Carries the glass sealing pane of a vacuum oven and, on its front, a second, solid door. Origin: chamber axis at the cabinet's front face; x right, z up, depth forwards.

- Cabinet front: x ±197, z -214 to 196.
- Pane: 350 × 350 × 12 mm, sealing face at depth 5.5, held at x ±172, z ±172 by M5 shoulder screws. Four springs push it back with 20 N each. Atmosphere carries it on the chamber.
- The trays in the 300 mm square chamber should be visible.
- Left edge, depth 12.5: M5 hinge bolts in pairs 33 mm apart, centred at z ±160 (to the cabinet) and ±103 (to the second door, 2 kg).
- Right edge, depth 12.5: latch pivot at z 0 and its stop at z 33, both M5. The latch pulls with 40 N.
- A magnet for the second door: M4 at x 183, z -54.
- The second door begins at depth 35.
- Gloved use, isopropanol. Build rate 400 a year.

Atmosphere holds the pane on the chamber, so the door carries only its own weight and the glass's, the second door, 80 N of springs and the latch. A bent pan is enough: 304, 2 mm thick, 394 × 386 mm and 21 mm deep.

The window is 270 mm square with 15 mm corners. It leaves a frame about 60 mm wide, which holds the four pane screws and keeps the sheet stiff. The pan's edge stops 3 mm short of the cabinet, so the pane meets its seal before the pan can touch.

The rims are deep enough to take all hinge and latch bolts at depth 12.5, through 5.5 mm holes. The upright bends run the whole height and the top and bottom rims fit between them, so the corners close and can be welded and dressed. That leaves no sharp gap to catch gloves or cloth.

The model, in CadQuery:

```python
"""Inner door.

x runs right from the cabinet's left edge, z up from 229 mm below the chamber axis, and y backwards from the cabinet's front face.
The brief's x, z and depth are therefore x + 197, z + 229 and y = -depth here.
"""

import cadquery as cq

THICK = 2
RELIEF = 0.5
GAP = 0.3
WIDTH = 394
CX, CZ = WIDTH / 2, 229
DOOR_H = 386
INNER_Y = -24
INNER_DEEP = 21
MAGNET = (380, 175)
DOOR_Z = CZ - DOOR_H / 2
WINDOW = 270
PANE_PITCH = 344
PANE_CORNERS = [(CX + i * PANE_PITCH / 2, CZ + k * PANE_PITCH / 2) for i in (-1, 1) for k in (-1, 1)]
BOLT_OFF = 14.5
BOLT_PITCH = 33
INNER_AXIS = 2
DOOR_BOLT_Y = INNER_AXIS - BOLT_OFF
INNER_HINGES, OUTER_HINGES = (CZ - 160, CZ + 160), (CZ - 103, CZ + 103)


def block(x, y, z):
    size = [abs(b - a) for a, b in (x, y, z)]
    return cq.Workplane("XY").box(*size, centered=False).translate((min(x), min(y), min(z)))


def pan(y, deep, t):
    """A door pan with its face at y. Its upright bends run the whole height and close the corners; top and bottom fit between them."""
    e, edge, z = 2 * t + RELIEF, y + deep, (DOOR_Z, DOOR_Z + DOOR_H)
    uprights = (
        block((0, WIDTH), (y, edge), z).edges("|Z and <Y").fillet(2 * t)
        .cut(block((t, WIDTH - t), (y + t, edge), z).edges("|Z and <Y").fillet(t))
    )
    for end, inward in zip(z, (1, -1)):  # the seams are welded shut and dressed; no weld metal is drawn
        uprights = uprights.cut(block((2 * t, WIDTH - 2 * t), (y, y + t), (end, end + inward * e)))
        uprights = uprights.union(block((t + GAP, WIDTH - t - GAP), (y + e, edge), (end, end + inward * t)))
    across = (e, WIDTH - e)
    top_and_bottom = (
        block(across, (y, edge), z).edges("|X and <Y").fillet(2 * t)
        .cut(block(across, (y + t, edge), (z[0] + t, z[1] - t)).edges("|X and <Y").fillet(t))
    )
    return uprights.union(top_and_bottom)


def bolt_heights(hinges):
    return [z + s * BOLT_PITCH / 2 for z in hinges for s in (-1, 1)]


window = (
    cq.Workplane("XZ", origin=(CX, INNER_Y, CZ))
    .rect(WINDOW, WINDOW)
    .extrude(-THICK)
    .edges("|Y")
    .fillet(15)
)
hinge_holes = (
    cq.Workplane("YZ")
    .pushPoints([(DOOR_BOLT_Y, z) for z in bolt_heights(INNER_HINGES + OUTER_HINGES)])
    .circle(5.5 / 2)
    .extrude(THICK)
)
latch_holes = (
    cq.Workplane("YZ", origin=(WIDTH, 0, 0))
    .pushPoints([(DOOR_BOLT_Y, z) for z in (CZ, CZ + BOLT_PITCH)])
    .circle(5.5 / 2)
    .extrude(-THICK)
)
face = cq.Workplane("XZ", origin=(0, INNER_Y, 0))
pane_holes = face.pushPoints(PANE_CORNERS).circle(5.1 / 2).extrude(-THICK)
magnet_hole = face.pushPoints([MAGNET]).circle(4.5 / 2).extrude(-THICK)

result = (
    pan(INNER_Y, INNER_DEEP, THICK)
    .cut(window)
    .cut(hinge_holes)
    .cut(latch_holes)
    .cut(pane_holes)
    .cut(magnet_hole)
)
```
